Design the lid of a truck's machine room, which also carries the steering tiller. Datum: the frame's front edge on the centre line, x rearward.

- It rests on two bent lips, from x = 0 to 62 and from 337 to 385, each with M6 threads at y = ±150: x = 38 and x = 349. Round the tiller's screws the front lip is cut away, from x = 43 on and out to |y| = 45.
- Side walls stand at y = ±356. Two uprights pass through at x = 6 to 76, from |y| = 316 outward.
- The tiller's 88 mm square flange sits at x = 81, with M6 screws 56 mm apart along x and 70 across. A rider pulls its grips with 200 N, 250 mm up.
- A plastic console is held by M6 screws at x = 234 and 319, y = ±262.
- Cables in 20 mm grommets pass at (81, 0), (219, 228) and (319, 324).

Fitters take it off for service. 200 a year.

The plate comes off for service, so nothing on it should need loose nuts below: tiller and console screw into threads in the plate itself. That needs thickness. Six millimetres give M6 six turns.

The rider's pull makes 200 N × 250 mm = 50 N m. If only the strip under the tiller's flange carried it, less the cable hole, the section would be 68 x 6 mm and the stress 123 MPa. Plain S235 is enough, and the rest of the plate helps.

It is a flat laser-cut blank, 385 x 711 mm, which leaves 0.5 mm to each side wall. Two corner notches clear the uprights by 1 mm. Four 6.6 mm holes take the screws into the lips. There are no bends, since the lips below already stiffen both ends.

The part in build123d (millimetres):

```python
"""Top plate. The frame's front edge lies at x = 311 here, and the plate's underside on z = 0."""

from build123d import *

SIDES = (-1, 1)
CLEAR = {4: 4.5, 5: 5.5, 6: 6.6, 8: 9, 10: 11, 12: 13.5, 16: 16.5, 22: 22.5, 40: 40.5}  # holes that a thread passes
BOX_TUBE = (70, 40, 3)  # the uprights' section: along x, along y, wall
FRAME_Y = 356
BULK_X = 311
BULK_T = 6
REAR_X, REAR_T = 690, 6
BULK_BACK = BULK_X + BULK_T
TOP_T = 6
TOP_SCREWS = [(x, s * 150) for x in (BULK_X + 38, REAR_X - 30) for s in SIDES]
WAY_D = 20
CONSOLE_SCREWS = [(x, s * 262) for x in (545, 630) for s in SIDES]
TILLER_X = 392
TILLER_SCREWS = (56, 70)
CONSOLE_DOME = (530, 60)
DOME_WAY = (CONSOLE_DOME[0], 228)  # the lead of a lamp on the console passes the plate here
REST_T = 64
REST_WAY_X = 630
REST_Y = FRAME_Y - REST_T / 2


def window(u0, u1, v0, v1, r=0):
    """Cuts a rectangle from the open sketch."""
    with Locations(((u0 + u1) / 2, (v0 + v1) / 2)):
        RectangleRounded(u1 - u0, v1 - v0, r, mode=Mode.SUBTRACT) if r else Rectangle(u1 - u0, v1 - v0, mode=Mode.SUBTRACT)


def holes(d, *places):
    """Cuts round holes from the open sketch."""
    with Locations(*places):
        Circle(d / 2, mode=Mode.SUBTRACT)


def square(pitch, u=0, v=0):
    """Four places about (u, v)."""
    du, dv = pitch if isinstance(pitch, tuple) else (pitch, pitch)
    return [(u + s * du / 2, v + t * dv / 2) for s in SIDES for t in SIDES]


with BuildPart() as plate:
    with BuildSketch():
        with Locations(((BULK_X + REAR_X + REAR_T) / 2, 0)):
            Rectangle(REAR_X + REAR_T - BULK_X, 2 * FRAME_Y - 1)
        for s in SIDES:
            window(BULK_X - 1, BULK_BACK + BOX_TUBE[0] + 1, *sorted((s * (FRAME_Y - BOX_TUBE[1] - 1), s * FRAME_Y)))
        holes(CLEAR[6], *TOP_SCREWS)
        holes(6, *CONSOLE_SCREWS, *square(TILLER_SCREWS, TILLER_X))
        holes(WAY_D, (TILLER_X, 0), DOME_WAY, (REST_WAY_X, REST_Y))
    extrude(amount=TOP_T)

result = plate.part
```
